This is the inner half of a split stator's iron: twelve teeth that carry the coils round an eight-pole magnet rotor. Sixty sheets make a 30 mm stack, so we need 3,000,000 a year.

The rotor is 25.7 across, and its rear bearing, 26 across, must pass through the finished bore during assembly. Twelve ready-wound bobbins slide on from outside, one per tooth. Their windows are 4.3 wide and their inner cheeks stop 13.75 from the axis. A separate outer ring, heated to 150 °C, then closes the iron. Its notches are 4.3 wide, with their floors 24.42 from the axis. The stack must stay in one piece and keep its bore round while bobbins and ring are pushed on. The stator is cast in resin afterwards.

Bobbins that come from outside need teeth open at their tips, so the teeth have to be joined at the bore. Thin bridges do that. The slot floors are flats 13.7 from the axis and the bore's radius is 13.2, which leaves 0.5 mm at the thinnest place. They cost flux: the magnet sends about 1 T into each tooth pitch of 6.9 mm, or 6.9 mWb per metre of stack, and the two bridges beside a tooth, saturated at about 1.7 T, short-circuit 1.7 of that, a quarter. But they hold all twelve teeth in one piece.

The bore is 26.4: the 26 mm bearing passes with 0.2 to spare all round, and the running gap to the magnet is 0.35. Each tooth is 4.2 wide with parallel sides and ends 24.4 from the axis, so bobbin and ring slip on with 0.05 a side. Over the tips the ring has only 0.02 when cold; its heat adds 0.035 while it goes on. The slots' inner corners have a 0.3 radius. Sheets of 0.5 mm electrical steel are stamped in a progressive die, from strip coated with bonding varnish that glues the stack.

CAD program (build123d, mm):

```python
"""Tooth lamination. Twelve teeth, held together by thin bridges at the bore."""

import math
from build123d import *

SLOTS = 12
STATOR_BORE = 26.4
SHEET_T = 0.5
TOOTH_W, TOOTH_TIP, SLOT_FLOOR, SLOT_R = 4.2, 24.4, 13.7, 0.3
BOBBIN_PLAY = 0.05
CHEEK_T = 0.8
BOBBIN_R0 = SLOT_FLOOR + BOBBIN_PLAY
COIL_R0 = BOBBIN_R0 + CHEEK_T


def star_outline():
    with BuildSketch() as star:
        RegularPolygon(SLOT_FLOOR, SLOTS, major_radius=False)
        with PolarLocations(0, SLOTS):
            Rectangle(TOOTH_TIP, TOOTH_W, align=(Align.MIN, Align.CENTER))
        fillet([v for v in star.vertices() if math.hypot(v.X, v.Y) < COIL_R0], SLOT_R)
    return star.sketch


with BuildPart() as sheet:
    with BuildSketch():
        add(star_outline())
        Circle(STATOR_BORE / 2, mode=Mode.SUBTRACT)
    extrude(amount=SHEET_T)

result = sheet.part
```
